- The turning part of a holding brake: clamped between a sprung armature and a fixed plate, it must hold 0.96 N m, dry.
- Clamping force 180 N. Both partners are flat, nickel-plated steel, 32.3 mm across; the armature's bore is 8 mm, the plate's 15 mm.
- Released, they stand 5.15 mm apart. The disc must then run free at 3000 rpm, with 0.1 to 0.2 mm of play in all.
- It slides on a steel hexagon, 12 mm across flats, with corners turned to 13.2 mm. The hexagon enters blind from the plate's side, its leading end chamfered 1.2 mm from the turned corners.
- Three posts, 3.5 mm thick, stand round it on a 28.6 mm circle.
- Quantity: 2,500 a year.

Torque needs radius, so the disc is 24.4 mm across, 0.35 mm inside the posts. Both faces are recessed 0.2 mm up to 19 mm diameter, so only the rim rubs, at a mean radius of 10.85 mm. At a friction of 0.28 it holds 2 x 0.28 x 180 x 0.01085 = 1.09 N m; the friction is to be tested. A flat disc could bear nearer the middle and hold less.

The thickness of 5 mm leaves a 0.15 mm gap. Phenolic laminate can be bought as sheet ground to ±0.02 mm, which keeps the gap in its band, and routing needs no mould.

The hexagon is 12.05 mm across flats, free to slide with little rock. Its corners have a 1.1 mm radius, which a small cutter leaves and the hub's turned corners clear. A 0.5 mm chamfer on the plate's side guides the hub in. With the hub's own chamfer it catches a disc that lies 1.1 mm off centre; the posts allow 0.7 mm.

CAD program (build123d, mm):

```python
"""Friction disc."""

from build123d import *

DISC_T = 5
DISC_D = 24.4
DISC_RECESS_D, DISC_RECESS_DEPTH, DISC_LEAD = 19, 0.2, 0.5  # only the rim rubs
HUB_AF = 12
HUB_PLAY = 0.05
HUB_CORNER_R = 1.1


def disc_hole():
    with BuildSketch() as hole:
        RegularPolygon((HUB_AF + HUB_PLAY) / 2, 6, major_radius=False)
        fillet(hole.vertices(), HUB_CORNER_R)
    return hole.sketch


with BuildPart() as disc:
    with BuildSketch():
        Circle(DISC_D / 2)
        add(disc_hole(), mode=Mode.SUBTRACT)
    extrude(amount=DISC_T)
    with Locations((0, 0, 0), (0, 0, DISC_T)):
        Cylinder(DISC_RECESS_D / 2, 2 * DISC_RECESS_DEPTH, mode=Mode.SUBTRACT)
    chamfer(disc.faces().filter_by(Plane.XY).sort_by(Axis.Z)[-2].inner_wires()[0].edges(), DISC_LEAD)

result = disc.part
```
